Between a gripper's rod and each finger lever there is a roller, which lets the lever swing with little friction.

- Bore side: a hardened fixed pin, 3.010 to 3.014 mm.
- Outside: a lever fork with parallel hardened flanks 4.5 mm apart, 2.1 mm thick. The roller pushes on either flank and must have little play between them.
- Along the pin: two rollers share a slot that is 4.47 to 4.50 mm wide after assembly. Both must spin.
- Worst load: 146 N on one flank.
- Grease for life, millions of short back-and-forth strokes.
- 40,000 a year.

The contact decides the material. With 146 N on a 2 mm line and a radius of 2.23 mm, the pressure is 0.418 × √(146 × 206,000 / (2.0 × 2.23)), about 1,100 MPa. Soft steel would dent, so the roller is bearing steel, turned from bar, hardened and ground all over.

The outside is 4.46 mm, which leaves 0.04 mm in the fork: enough to roll on one flank without dragging on the other. The 3.05 mm bore gives about the same play on the pin and room for grease. The wall is then 0.7 mm.

Each roller is 2.2 mm long. Two take 4.4 mm, so the tightest slot still leaves 0.07 mm. Edges are broken by only 0.1 mm, to keep the contact line long.

The model, in CadQuery:

```python
"""Roller."""

import cadquery as cq

EDGE = 0.2  # the gripper's usual broken edge; the roller has half
RUN_PLAY = 0.04  # off the roller's outside, as play in the fork
FORK_GAP = 4.5
ROLLER_BORE, ROLLER_L = 3.05, 2.2
ROLLER_D = FORK_GAP - RUN_PLAY
d = ROLLER_D
bore = ROLLER_BORE
length = ROLLER_L
edge = EDGE / 2

result = (
    cq.Workplane("XY")
    .circle(d / 2)
    .circle(bore / 2)
    .extrude(length)
    .edges("%CIRCLE")
    .chamfer(edge)
)
```
